Seal a round 6.8 mm power cable where it leaves a motor's cable cap, to IP65.

The cap ends in a threaded neck with a 7.6 bore; take the neck's end face as zero. A gland nut screws over the neck until it stops. Inside, the nut then leaves a cylindrical space 10.3 across from 0 to 2.3, followed by a cone that narrows to 7.6 over the next 0.8. The cable runs through the middle of all this.

Your part fills that space, and tightening the nut must make it grip. It is threaded on the cable beforehand and has to slide along it by hand. The cap can reach 100 °C. Annual quantity: 30,000.

The nut's cone can do the sealing if the bush is longer than its space. I make the straight part 2.7 long for a space of 2.3, so the last 0.4 of the nut's travel drives the rubber into the cone, which turns it inward on to the cable.

The outside is moulded to 10.2. On the cable the bore stretches from 6.6 to 6.8 and the outside grows to √(10.2² + 6.8² − 6.6²) = 10.33, so it rubs lightly in the 10.3 nut; the rubber gives that 0.03 easily. The front end is bevelled to 8.4 across at close to the cone's own slope, so the two meet over a face and not on a corner. The flat back seals on the end of the neck.

The bore is 6.6, which is 0.2 under the cable. It touches all round before the nut is turned, yet still slides by hand. NBR is moulded to this shape in one press and stands 100 °C.

The part in OpenSCAD (millimetres):

```openscad
// Power gland bush.

$fn = 96;

GLAND_BORE = 7.6;
GLAND_GRIP = 4.2;
NUT_CORE_D = 10.3;
NUT_BORE_L = 6.5;
BUSH_SQUEEZE = 0.4;
POWER_CABLE_D = 6.8;

// The nut's cone drives the bush on to the cable.
module bush_section(cable) {
    bore = cable / 2 - 0.1;
    outside = NUT_CORE_D / 2 - 0.05;
    long = NUT_BORE_L - GLAND_GRIP + BUSH_SQUEEZE;

    // (radius, z) corners, to be revolved about Z.
    polygon([
        [bore, 0],
        [outside, 0],
        [outside, long],
        [GLAND_BORE / 2 + 0.4, long + 0.55],
        [bore, long + 0.55]
    ]);
}

rotate_extrude() bush_section(POWER_CABLE_D);
```
